A snap disc and the end of a switch rotor turn on the same line, on opposite sides of a 2.5 mm steel plate. This axle supports both. It is fixed in the plate's 6.1 mm hole and does not turn.

On the right, from the plate outward, come a brass bush 18.15 mm long with a 6.1 mm bore, then a washer 1.6 mm thick. The disc turns on the bush, which must be clamped tight. On every throw a spring loads the bush sideways with 153 N (36 mm × 4.24 N/mm), 16 mm from the plate.

On the left, the rotor's plastic end face is 2 mm from the plate. It has a bore 6.3 mm in diameter and 8 mm deep, and swings 48° on the axle. There is nothing else to support that end.

The switch works dry, indoors. One axle per unit makes 2,000 a year.

Using one piece for both bearings keeps the disc and the rotor in line without adjustment. I turn it from free-cutting steel bar and zinc plate it.

A collar, 16 mm across and 1.5 mm thick, bears on the plate's left face. It leaves 0.5 mm to the rotor. From it a 6 mm spigot runs on for 7 mm. It enters the rotor's bore by 6.5 mm and stops 1.5 mm short of the bottom.

The right side is M6 over its whole 32 mm. Plate, bush, washer and a 7 mm locking nut take 29.25 mm. The nut clamps the bush against the plate, so the disc turns on brass and never on the thread. With a round collar, nothing could hold the axle while the nut is tightened: the nut's locking ring would drag the axle round with it, and the bush could stay loose. So the collar has two milled flats, 13 mm across, for a spanner that holds it before the rotor goes on.

The spring bends the axle with 153 × 16 = 2,450 Nmm. The thread's 4.77 mm core alone would see about 230 MPa. The clamped bush shares that load, so M6 is enough. Both ends have 0.5 mm chamfers to enter their holes.

CAD program (OpenSCAD, mm):

```openscad
// Disc axle, stood on end: z = 0 is the plate's left face, and up is the brief's right.

$fn = 96;

SPIGOT = [6, 7];         // diameter, length
AXLE_COLLAR = [16, 1.5]; // diameter, thickness
COLLAR_FLATS = 13;       // across, for the spanner that holds the axle while its nut is tightened
AXLE_L = 32;             // the disc's axle also carries the rotor's end
AXLE_D = 6;              // M6
CHAMFER = 0.5;

module axle() {
    collar_r = AXLE_COLLAR[0] / 2;
    spigot_r = SPIGOT[0] / 2;
    axle_r = AXLE_D / 2;
    bottom = -AXLE_COLLAR[1] - SPIGOT[1];

    intersection() {
        rotate_extrude()
            polygon([
                [0, bottom],
                [spigot_r - CHAMFER, bottom],
                [spigot_r, bottom + CHAMFER],
                [spigot_r, -AXLE_COLLAR[1]],
                [collar_r, -AXLE_COLLAR[1]],
                [collar_r, 0],
                [axle_r, 0],
                [axle_r, AXLE_L - CHAMFER],
                [axle_r - CHAMFER, AXLE_L],
                [0, AXLE_L]
            ]);
        cube([COLLAR_FLATS, 3 * collar_r, 3 * AXLE_L], center = true); // trims only the collar
    }
}

axle();
```
